The plate closes the top of a robot's frame and carries everything that turns its head. Datum: neck axis and the plate's top face; x points to the servo.

- Below: four posts with M6 threads at (±32, ±40).
- On top: a bearing housing with a 78 mm flange and three 4.5 mm holes on a 69 mm circle, at 0, 120 and 240 degrees. Its open end holds a bearing of 52 mm outside diameter, which must not drop out. The bearing's inner ring, 44 mm across, turns.
- A servo, case 20 x 40 mm, is centred at (54, 10). Its case reaches 10 mm below the tabs, whose screws are M3 at x = 49 and 59, y = -14 and 34.
- A gear turns underneath, its face at -5; a 44 mm collar on it reaches up to the bearing's inner ring. A 4 mm pin on it, at radius 30 mm and centred on -x, reaches up to -1.
- The head turns 45 degrees each way and must be stopped before 50, against 5.8 N m.
- 200 a year.

Everything here is a hole pattern in one plane, so a laser-cut steel plate suits it, tapped and zinc plated. The gear runs 5 mm below the top face; a 4 mm plate leaves 1 mm of air and enough thread for the M4 and M3 screws.

The centre hole is 49 mm. It leaves a ledge of 1.5 mm under the bearing's outer ring and clears the inner ring and the gear's collar by 2.5 mm all round, so the plate itself retains the bearing.

The head's stops need no extra piece: a curved slot, 5 mm wide, takes the pin, and its ends stop it at about 48 degrees. At 30 mm radius, 5.8 N m is 193 N. The pin reaches 3 mm into the plate, so the slot's end bears 193 / (4 x 3) = 16 MPa.

The servo drops into a 21 x 41 mm window. The outline, 116 x 104 mm, is shifted 12 mm toward the servo, to hold all of this without waste.

The part in build123d (millimetres):

```python
"""Neck plate. The ends of the curved slot are the head's hard stops.
Here the underside lies on z = 0, so the brief's datum, the top face, is at z = 4."""

import math
from build123d import *

CLEAR = {3: 3.4, 4: 4.5, 5: 5.5, 6: 6.6, 8: 9}
grid = lambda x, y: [(sx * x, sy * y) for sy in (-1, 1) for sx in (-1, 1)]
polar = lambda d, angles: [(d / 2 * math.cos(math.radians(a)), d / 2 * math.sin(math.radians(a))) for a in angles]
POSTS = grid(32, 40)
NECK_PLATE_T = 4
NECK_PLATE, NECK_PLATE_X, NECK_PLATE_HOLE = (116, 104, 8), 12, 49
NECK_SCREWS = polar(69, (0, 120, 240))
MODULE = 1
GEAR_TEETH = 72
PINION_TEETH = 36
STOP_R = 30
STOP_SLOT_W = 5
STOP_ANGLE = 47
SERVO_X = MODULE * (GEAR_TEETH + PINION_TEETH) / 2
SERVO = (20, 40, 39)
SERVO_Y = 10
SERVO_SCREWS = [(x, SERVO_Y + y) for x, y in grid(5, 24)]


def drill(places, d, depth=None):
    """Holes through the sketch or part that is being built."""
    with Locations(*places):
        if depth is None:
            Circle(d / 2, mode=Mode.SUBTRACT)
        else:
            Hole(d / 2, depth)


with BuildPart() as plate:
    with BuildSketch():
        with Locations((NECK_PLATE_X, 0)):
            RectangleRounded(*NECK_PLATE)
        with Locations((SERVO_X, SERVO_Y)):
            RectangleRounded(SERVO[0] + 1, SERVO[1] + 1, 1, mode=Mode.SUBTRACT)
        SlotArc(Edge.make_circle(STOP_R, start_angle=180 - STOP_ANGLE, end_angle=180 + STOP_ANGLE), STOP_SLOT_W, mode=Mode.SUBTRACT)
        drill([(0, 0)], NECK_PLATE_HOLE)
        drill(POSTS, CLEAR[6])
        drill(NECK_SCREWS, 4)
        drill([(SERVO_X + x, y) for x, y in SERVO_SCREWS], 3)
    extrude(amount=NECK_PLATE_T)

result = plate.part
```
